At the foot of a ball screw lift, a plate closes the aluminium body, guides the screw's lower bearing and stands on the carriage. The datum is the screw's axis at the body's lower end face, y toward the front. The bearing, 32 mm across, sits 1 to 10 mm below that face and must slide axially; the screw ends 14 mm below it. The body is 172 mm wide, with M5 threads at x ±80, y −37 and 8.5, and 6 mm dowels at x ±60, y −37. Its back, at y −44, seats on an upright that only the body may touch. Two buffers with M5 studs stand at x ±52, y 25 and pass on up to 6 kN. A front cover lies at y 42 out to x ±44, slopes back from there to y 36 at x ±85, and needs M4 threads at x ±26, 7 mm down. Make 120 yearly.

The screw's end sets the thickness: it reaches 14 mm down, so 15 mm keeps it 1 mm clear of the carriage. Because the plate stands on the carriage, the buffers' 6 kN goes straight through it in compression.

I mill it from 6061. The 32 mm bearing seat runs right through, with a lead-in below, so the bearing can be fitted from underneath and slide as the screw grows. Seat, dowel holes and screw holes are cut in one clamping, which puts the bearing on the screw's axis.

The M5 heads sink 6 mm, or they would hold the plate off the carriage. The back edge stops at y −43.5, half a millimetre inside the body's back, so it cannot touch the upright. The front is flat in the middle for the cover and slopes back toward the sides.

Threads for buffers and cover are 9 mm deep.

CAD program (build123d, mm):

```python
"""Bottom plate. Its underside lies on z = 0, so the body's lower end face, the brief's datum, is at z = 15."""

from build123d import *

PITCH = {3: 0.5, 4: 0.7, 5: 0.8, 6: 1, 8: 1.25}
TAP_DRILL = {3: 2.5, 4: 3.3, 5: 4.2, 6: 5, 8: 6.8}
CLEARANCE = {3: 3.4, 4: 4.5, 5: 5.5, 6: 6.6, 8: 9}  # ISO 273, medium
COUNTERBORE = {5: 9.5, 6: 11, 8: 15}
DRILL_PAST = 3  # pitches of drilled hole under a blind thread
LEAD_IN = 0.5
STAND_OFF = 0.5  # between an edge that must not bear and the piece beside it
DOWEL_D = 6
SLIP = 0.02
BLOCK_H = 30
UPRIGHT_Y = 140
UPRIGHT_T = 16
LIFT_Y = 200
LIFT_W = 172
LIFT_H = 365
BOTTOM_T = 15
LIFT_BACK = UPRIGHT_Y + UPRIGHT_T - LIFT_Y
LIFT_SEAT = -14
LIFT_RAIL_X = 52
PLATE_SCREWS = [(x, y) for x in (-80, 80) for y in (-37, 8.5)]
PLATE_SINK, PLATE_CORNER = 6, 3
PLATE_DOWELS = [(-60, -37), (60, -37)]
COVER_FLAT = 88
COVER_FRONT = 45
COVER_EDGE = 39
COVER_T = 3
COVER_SCREW_X, COVER_SCREW_Z = (-26, 26), (8, LIFT_H - 8)
SLIDER_T = 18
SLIDER_BACK = LIFT_SEAT + BLOCK_H
LIFT_BUFFERS = [(x, SLIDER_BACK + SLIDER_T / 2) for x in (-LIFT_RAIL_X, LIFT_RAIL_X)]
BUFFER_THREAD = 9
BEARING_D = 32
CAP_THREAD = 9
HIGH = (Align.CENTER, Align.CENTER, Align.MAX)
UP, DOWN, FRONT, BACK, RIGHT, LEFT = (0, 0, 0), (180, 0, 0), (-90, 0, 0), (90, 0, 0), (0, 90, 0), (0, -90, 0)


def on(way, level, points):
    """Places on the face that looks that way at that level; each point gives the other two coordinates."""
    axis = {RIGHT: 0, LEFT: 0, FRONT: 1, BACK: 1, UP: 2, DOWN: 2}[way]
    return [Location((*p[:axis], level, *p[axis:]), way) for p in points]


def drilled(places, diameter, depth):
    with Locations(*places):
        Cylinder(diameter / 2, depth, align=HIGH, mode=Mode.SUBTRACT)


def tapped(places, size, depth):
    """Blind threads, with the drilled hole that runs on under them."""
    drilled(places, size, depth)
    drilled(places, TAP_DRILL[size], depth + DRILL_PAST * PITCH[size])


def counterbored(places, size, sink, depth):
    drilled(places, CLEARANCE[size], depth)
    drilled(places, COUNTERBORE[size], sink)


def seat(places, diameter, depth):
    """A bore that fits, with its lead-in."""
    drilled(places, diameter, depth)
    with Locations(*places):
        Cone(diameter / 2, diameter / 2 + LEAD_IN, LEAD_IN, align=HIGH, mode=Mode.SUBTRACT)


def outline(points, plane=Plane.XY):
    """A closed sketch through (u, v) corners; (u, v, radius) rounds that corner."""
    with BuildSketch(plane) as sketch:
        with BuildLine():
            Polyline(*[p[:2] for p in points], close=True)
        make_face()
        for u, v, radius in (p for p in points if len(p) == 3):
            fillet(sketch.vertices().sort_by_distance((u, v, 0))[0], radius)
    return sketch.sketch


def mirrored(half):
    return half + [(-u, *rest) for u, *rest in half[::-1]]


PLATE_FRONT = COVER_FRONT - COVER_T
PLATE_BACK = LIFT_BACK + STAND_OFF  # only the body seats on the upright
PLATE_OUTLINE = mirrored([(LIFT_W / 2 - PLATE_CORNER, PLATE_BACK), (LIFT_W / 2, PLATE_BACK + PLATE_CORNER), (LIFT_W / 2, COVER_EDGE - COVER_T - 1),
                          (COVER_FLAT / 2 - 2, PLATE_FRONT)])
BOTTOM_COVER_SCREWS = [(x, COVER_SCREW_Z[0]) for x in COVER_SCREW_X]

with BuildPart() as plate:
    extrude(outline(PLATE_OUTLINE), BOTTOM_T, dir=(0, 0, 1))
    seat(on(DOWN, 0, [(0, 0)]), BEARING_D, BOTTOM_T)  # the floating bearing slides in it
    counterbored(on(DOWN, 0, PLATE_SCREWS), 5, PLATE_SINK, BOTTOM_T)
    drilled(on(DOWN, 0, PLATE_DOWELS), DOWEL_D + SLIP, BOTTOM_T)
    tapped(on(UP, BOTTOM_T, LIFT_BUFFERS), 5, BUFFER_THREAD)
    tapped(on(FRONT, PLATE_FRONT, BOTTOM_COVER_SCREWS), 4, CAP_THREAD)

result = plate.part
```
